Each of a line-following toy's two phototransistors, 3 mm across, may see only the paper below it, though a red LED shines 5.5 mm to its side and light leaks about inside the chassis. The sensor points down; its body stands 4.2 mm out from a flange 3.8 across, and its domed tip is 3.4 above the paper. It looks through a hole of 4.7 in the chassis floor, whose inner face is 3.7 above the paper. The shade must stay on by itself and keep 2.5 mm off the paper; 400,000 are needed a year.

A dark rubber tube does both jobs: it shades the sensor and holds itself on. I mould it in black TPE with a 2.7 bore, which stretches by 0.3 over the sensor's body, so it needs no glue.

The length is 4.6. Pushed up against the flange, it ends 0.4 beyond the dome, 3.0 above the paper. That hides the tip from the LED at its side but leaves it open downward. The end also reaches 0.7 into the floor's hole, so light inside the chassis has no straight way in.

The outside is 4.4, tapering to 4.3 at the lower end. That leaves about 0.2 all round in the 4.7 hole, enough for the sensor to stand slightly off centre. The taper is also the draft, a pin in the mould's core forms the bore, and the gate is on the narrow end.

The model, in CadQuery:

```python
"""Sensor sleeve, drawn upside down: z = 0 is the end against the sensor's flange, and +z points down to the paper."""

import cadquery as cq

LAMP_D = 3
SLEEVE_D = 4.4
SLEEVE_L = 4.6
SLEEVE_GRIP = 0.3

result = (
    cq.Workplane("XY")
    .circle(SLEEVE_D / 2)
    .extrude(SLEEVE_L, taper=0.6)
    .cut(cq.Workplane("XY").circle((LAMP_D - SLEEVE_GRIP) / 2).extrude(SLEEVE_L))
)
```
